- Holds the middle of a rubber pump diaphragm to its connecting rod, on the vacuum side. No air may leak past it.
- Datum: the rod's end face.
- The rod has an M2.5 thread, 6.4 mm deep. On its face stands a sleeve with a 2.7 mm bore, whose top lies at 4.5 mm. The rubber surrounds that top and is level with it.
- A moulded ridge, 12 mm outside diameter and 0.25 mm high, stands on the rubber.
- Outside 13.6 mm the rubber rises toward the chamber in a fold, which flexes at every stroke.
- At the top of the stroke 1.4 mm remain between the rubber's face and the chamber's end wall. Space left over there costs vacuum.
- Load 20 N, 83 times a second.
- It is tightened from the chamber side.

A separate screw through a washer would open a leak path through the seal. Disc and stud are therefore one piece, turned from bar.

The disc is 14.2 mm in diameter, so it covers the ridge and supports the rubber to where it starts to bend. There its edge is rounded to 0.8 mm, so that it does not cut. It lands on the metal sleeve, which limits the squeeze to the ridge's 0.25 mm however hard it is tightened.

With 1.4 mm of room, a 1 mm disc leaves 0.4 mm of clearance and little dead space. That is too thin for a socket, so a screwdriver slot does: 7 × 1 mm and 0.5 mm deep.

The M2.5 stud is 9.5 mm long and engages 5 mm of the rod's thread. Thread locker goes on it: at a pitch of 0.45 mm, less than one turn loose would let the disc strike the chamber's end wall. The working load is 20 N / 3.4 mm² = 6 MPa. I take 7075-T6 for the tightening stress in so thin a stud, at low moving mass.

The part in CadQuery (millimetres):

```python
"""Clamp disc. Its underside lies on z = 0, 4.5 mm above the rod's end face; the stud points to -z, into the rod."""

import cadquery as cq

BREAK = 0.3  # chamfer on edges and lead-ins
CLAMP_D = 14.2
CLAMP_T = 1
CLAMP_R = 0.8
STUD_L = 9.5
DRIVER_SLOT_L, DRIVER_SLOT_W, DRIVER_SLOT_DEPTH = 7, 1, 0.5

disc = (
    cq.Workplane("XY")
    .circle(CLAMP_D / 2)
    .extrude(CLAMP_T)
    .faces("<Z")
    .edges()
    .fillet(CLAMP_R)
)
stud = (
    cq.Workplane("XY")
    .circle(2.5 / 2)
    .extrude(-STUD_L)
    .faces("<Z")
    .edges()
    .chamfer(BREAK)
)
driver_slot = (
    cq.Workplane("XY")
    .workplane(offset=CLAMP_T)
    .slot2D(DRIVER_SLOT_L, DRIVER_SLOT_W)
    .extrude(-DRIVER_SLOT_DEPTH)
)

result = disc.union(stud).cut(driver_slot)
```
